In a lifting linkage one pin joins three steel bars side by side: a tie rod, a lever and a connecting rod. Each is 11.5 mm thick, with 1.2 mm between neighbours, so the stack measures 36.9 mm. The lever, in the middle, has a plain 16 mm hole; the outer two turn on the pin in dry lined bushes of 16 mm bore, through about 60° at each lift. The connecting rod pulls with up to 4,100 N and the tie rod with 970 N the opposite way. The pin is put in from the tie rod's side and must come out again for service. One is fitted per machine, 1,000 a year.

The bushes want a hard, smooth partner, and the pull sits off to one side of the lever, so the pin also bends. I turn it from 16MnCr5, case-harden it and grind the shank to 15.96 mm. That gives 0.04 mm of play and a tough core under the hard skin. Taken to the middle of the lever, the moment is 4,100 N × 12.7 mm = 52 Nm, which makes about 130 MPa in a 16 mm pin.

A 21 mm head, 3 mm thick, stops it on the tie rod's side. At the other end a circlip holds it and lets it out again. The groove is the standard one for 16 mm, 15.2 mm across and 1.1 mm wide. It starts 37.3 mm from the head, so the 36.9 mm stack keeps 0.4 mm of end play and can't bind. A 0.6 mm chamfer on the tip leads the pin through the bushes without scraping their lining.

CAD program (OpenSCAD, mm):

```openscad
// Long link pin.

$fn = 96;

LINK_GAP = 1.2;
LINK_T = 11.5;
PIN_D = 16;
PIN_PLAY = 0.04;

grip = 3 * LINK_T + 2 * LINK_GAP + 0.4;

pin_r = (PIN_D - PIN_PLAY) / 2;
groove_r = 15.2 / 2;
head_r = (PIN_D + 5) / 2;
top = grip + 3.5;
rim = 0.6;

rotate_extrude()
    polygon([
        [0, -3],
        [head_r, -3],
        [head_r, 0],
        [pin_r, 0],
        // DIN 471 groove
        [pin_r, grip],
        [groove_r, grip],
        [groove_r, grip + 1.1],
        [pin_r, grip + 1.1],
        // chamfered tip
        [pin_r, top - rim],
        [pin_r - rim, top],
        [0, top]
    ]);
```
